Pumps, a small reservoir and a drain stand over the chassis floor of a bench analyser. Whatever they drip must be caught and noticed before it spreads. Datum: the bench under the cabinet's middle, x right, y back, z up.
- Floor at z = 17.
- Flanges end at x = -193 on the left and x = 43 on the right; sheet walls stand at y = -12 in front and y = 198.8 behind.
- The wet parts begin above z = 60. Pumps and reservoir are screwed to the back of the front wall, which ends at z = 22 and is fitted after the tray.
- A pump's motor, also fitted later, hangs over the tray's left edge, down to z = 33.
- It is lowered in from above, and lies loose.
- A flat leak sensor, 30 x 20 x 5 mm, is glued inside and stops the pumps.
- Worst leak: 100 mL/min from a split line; allow at least four minutes.
- Saline and diluted bleach. 400 a year.

Four minutes at 100 mL/min is 400 mL, and the floor between the flanges is large, so the tray can be shallow. At 234 x 206 mm and 13 mm deep it holds about 230 x 202 x 10.9 mm³, or 0.5 L, which is five minutes' worth.

It is vacuum-formed in a hollow tool from black PC-ABS sheet and trimmed at the rim. That needs only a cheap tool, and the piece has no seam to leak. The walls are 2 mm; they lean 3° to leave the tool, and the bottom edge is rounded to 5 mm so the sheet doesn't thin there. Corners in plan are 16 mm.

The rim at z = 30 stays far below the wet parts, and 3 mm below the motor. Around it there is 1 mm to each flange and 2 to 3 mm to the walls in front and behind, enough to lower the tray in while it can't wander. The bottom is flat, so the sensor can be glued anywhere. Water stands about 3.5 mm deep on bare plastic before it spreads further, so up to 225 x 197 x 3.5 mm³, or 0.16 L, may gather before it reaches the sensor; the tray holds three times that.

By itself the tray misses what runs down the front wall: the rim begins 2 mm behind it, and the liquid drips past onto the chassis floor, where no sensor notices it. The tray can't reach under that wall, which ends 8 mm below the rim, so the wall's designer is asked for a drip strip at z = 45, from x = -187 to x = 37, sealed to the wall along its top. It stands out 18 mm, past the tray's rounded corners, and slopes down to the back; its ends are turned up. So it drips 14 mm inside the rim in front, and at its ends 3 mm inside the rim at the sides.

The part in build123d (millimetres):

```python
"""Leak tray. Under the pumps, the reservoir and the flow cell's drain."""

from build123d import *

UP = (0, 0, 1)
CUT = Mode.SUBTRACT
WALL = 3
FOOT_H = 12
SHEET = 2
FLOOR_Z = FOOT_H + WALL
FLOOR_TOP = FLOOR_Z + SHEET
SPILL_WALL = 2
LEAK_TRAY = (-192, 42, -10, 196)
LEAK_RIM = 30


def rounded(*corners):
    """An outline through corners (x, y) or (x, y, radius), anticlockwise."""
    with BuildSketch() as plan:
        Polygon(*[corner[:2] for corner in corners])
        for x, y, r in (corner for corner in corners if len(corner) > 2):
            fillet(plan.vertices().sort_by_distance((x, y, 0))[0], r)
    return plan.sketch


def oblong(x0, x1, y0, y1, r):
    return rounded((x0, y0, r), (x1, y0, r), (x1, y1, r), (x0, y1, r))


def inset(outline, amount):
    with BuildSketch() as plan:
        add(outline)
        if amount:
            offset(amount=-amount)
    return plan.sketch


def prism(outline, z0, z1, draft=0, edge=0, plane=Plane.XY):
    """The outline, drawn at z0, carried up or down to z1; it narrows by the draft, and its far edge is rounded."""
    with BuildPart() as body:
        extrude(outline, abs(z1 - z0), dir=UP, taper=draft)
        if edge:
            fillet(body.faces().sort_by(Axis.Z)[-1].edges(), edge)
    return plane * Pos(0, 0, z0) * (body.part if z1 > z0 else body.part.mirror(Plane.XY))


def basin(size, rim, t):
    return prism(inset(oblong(*size, 16), t), rim, FLOOR_TOP + 0.1 + t, 3, 5 - t)


size = LEAK_TRAY

with BuildPart() as tray:
    add(basin(size, LEAK_RIM, 0))
    add(basin(size, LEAK_RIM, SPILL_WALL), mode=CUT)

result = tray.part
```
